A crank bearing under the middle of a laboratory mixer's tray shakes it. This part lies between them and passes the force on. Datum: centre of the tray floor's underside, mm.
- Above: a floor of 1.5 mm stainless steel, 200 x 300, with holes for M4 screws at (±20, ±20) and (±58, ±90). Screws go in from above; nothing can be held from below.
- Below: a bearing holder, 66 across, with M4 threads at (±20, ±20). A 47 mm bearing lies flush with its top, and its outer ring must be shut in. The inner ring, 28.6 across, turns freely, and the shaft's end stands 3 above it.
- The load tilts the joint with 41 N m, in a direction that goes round at up to 2,500 rpm. Each kilogram here adds 123 N.
- Keep clear of 16 mm hexagons at (±84, ±134). Free height beside the holder: 8.5.
- 600 a year.

The tray's thin floor can't take the tilt alone. Half of the 41 N m goes each way, and 20.5 N m over its full 200 mm width would make 20,500 / 75 = 270 MPa, above the yield of stainless steel. This plate stiffens it over 140 x 210 mm. Beside the bearing, less the holes there, 122 mm of 5 mm plate see about 20,500 / 508 = 40 MPa.

It is laser-cut from 5052 aluminium and weighs 0.37 kg. Steel of the same size would add 0.7 kg, or nearly 90 N on the drive.

The 41 mm hole in the middle overlaps the bearing's outer ring by 3 mm all round and shuts it in, while the inner ring turns free. The thickness leaves 2 mm between the shaft's end and the tray's floor.

Four holes of 4.5 mm pass the screws into the holder. The four outer ones are 5.4 mm, for clinch nuts, since no nut can be held from below.

The part in OpenSCAD (millimetres):

```openscad
// Tray carrier. Spreads the drive's moment under the tray's floor, and caps the crank bearing.
// z = 0 is the plate's underside, 5 mm below the brief's datum; its top lies against the tray's floor

$fn = 96;

CLEAR_M4 = 4.5;
CLINCH_HOLE = 5.4;
CARRIER_W = 140;
CARRIER_L = 210;
CARRIER_T = 5;
CARRIER_R = 15;
CARRIER_SCREWS = four(58, 90);
HOLDER_LIP_D = 41;
HOLDER_SCREWS = four(20, 20);
eps = 0.01;

function four(x, y, at = [0, 0]) =
    [for (j = [-1, 1], i = [-1, 1]) [at[0] + i * x, at[1] + j * y]];

module rounded_rectangle(w, l, r) {
    offset(r = r)
        square([w - 2 * r, l - 2 * r], center = true);
}

module holes(d, places) {
    for (p = places)
        translate([p[0], p[1], -eps])
            cylinder(d = d, h = CARRIER_T + 2 * eps);
}

module carrier() {
    difference() {
        linear_extrude(height = CARRIER_T)
            rounded_rectangle(CARRIER_W, CARRIER_L, CARRIER_R);
        holes(HOLDER_LIP_D, [[0, 0]]);
        holes(CLEAR_M4, HOLDER_SCREWS);
        holes(CLINCH_HOLE, CARRIER_SCREWS);
    }
}

carrier();
```
